Design the main vacuum wall of an oil diffusion pump. Vapour jets blow against it, and the condensed oil must run down to the boiler. Levels are below the inlet face.

At 98 mm it meets a stainless shoulder, 244 mm inside. At 338 mm it meets the boiler tube, 155.75 mm inside and 158.75 mm outside. A baffle ring 194 mm across hangs inside, from 98 to 122 mm, and needs 170 cm² of gas passage round it.

Two parallel water pipes of 9.5 mm leave the ring through the wall, 24 mm apart, at 114.8 mm. Two 4.8 mm pins hold the ring at 104 mm, 120 degrees to each side of the pipes' midline. Outside, a water pipe is wound on the wall, and a condenser's stay meets it at 293 mm.

With the shoulder, it spans 285 mm unstiffened, under 1 bar from outside. Joints are vacuum-tight. Make 300 a year.

The two end diameters, the ring and the outside pressure set this shell. It is spun from 304L with anneals between passes, since 300 a year don't repay deep-drawing tools.

A straight belt, 244 mm inside, runs down to 154 mm below the inlet. It leaves π × (12.2² − 9.7²) = 172 cm² round the ring, and the drills for pipes and pins meet a straight wall. Below it the wall tapers evenly to the boiler tube's bore, with no ledge to hold oil. Radii of 50 mm blend the taper into both cylinders.

The wall is 1.52 mm. Taken as a plain cylinder of belt width, it buckles at 2.6 × 193,000 × (1.52/247)^2.5/(285/247) = 1.3 MPa, 13 times the load.

The holes are drilled after spinning, so they stay round: 9.8 mm for the pipes and 5 mm for the pins. That small play lets the ring be centred, then welded in.

CAD program (CadQuery, mm):

```python
"""Cone."""

import math

import cadquery as cq

WALL = 1.52
TUBE_WALL = 1.5
BELT_R = 122
BOILER_D = 158.75
CONE_BLEND = 50
BOILER_R = BOILER_D / 2 - TUBE_WALL
SEAM = -98
BELT_END = -160
CONE_END = -330
BOILER_TOP = -338
PIPE_D = 9.525
LEG_HOLE = 9.8
BRAZE = 0.08
TAILS_AT = 25
TAIL_Y = 12
RING_Z = -98
RING_T = 12
LOOP_Z = RING_Z - RING_T - PIPE_D / 2 - BRAZE
PIN_HOLE = 5
PIN_Z = RING_Z - RING_T / 2
PINS_AT = (TAILS_AT - 120, TAILS_AT + 120)

LEAN = math.atan2(BELT_R - BOILER_R, BELT_END - CONE_END)
BLEND_RUN = CONE_BLEND * math.tan(LEAN / 2)  # from a corner to the end of its blend


def blends(offset):
    """Start, middle and end of the belt blend and the boiler blend, on one side of the sheet."""
    belt_r = CONE_BLEND + offset
    boiler_r = CONE_BLEND - offset
    belt = [
        (BELT_R - CONE_BLEND + belt_r * math.cos(a), BELT_END + BLEND_RUN - belt_r * math.sin(a))
        for a in (0, LEAN / 2, LEAN)
    ]
    boiler = [
        (BOILER_R + CONE_BLEND - boiler_r * math.cos(a), CONE_END - BLEND_RUN + boiler_r * math.sin(a))
        for a in (LEAN, LEAN / 2, 0)
    ]
    return belt, boiler


def radial(d, z, angle, y=0):
    """A drill that runs outward from the axis."""
    return (
        cq.Workplane("YZ")
        .center(y, z)
        .circle(d / 2)
        .extrude(200)
        .rotate((0, 0, 0), (0, 0, 1), angle)
    )


inner_belt, inner_boiler = blends(0)
outer_belt, outer_boiler = blends(WALL)

result = (
    cq.Workplane("XZ")
    .moveTo(BELT_R, SEAM)
    .lineTo(*inner_belt[0])
    .threePointArc(inner_belt[1], inner_belt[2])
    .lineTo(*inner_boiler[0])
    .threePointArc(inner_boiler[1], inner_boiler[2])
    .lineTo(BOILER_R, BOILER_TOP)
    .lineTo(BOILER_R + WALL, BOILER_TOP)
    .lineTo(*outer_boiler[2])
    .threePointArc(outer_boiler[1], outer_boiler[0])
    .lineTo(*outer_belt[2])
    .threePointArc(outer_belt[1], outer_belt[0])
    .lineTo(BELT_R + WALL, SEAM)
    .close()
    .revolve(360, (0, 0), (0, 1))
)
for angle in PINS_AT:
    result = result.cut(radial(PIN_HOLE, PIN_Z, angle))
for y in (-TAIL_Y, TAIL_Y):
    result = result.cut(radial(LEG_HOLE, LOOP_Z, TAILS_AT, y))
```
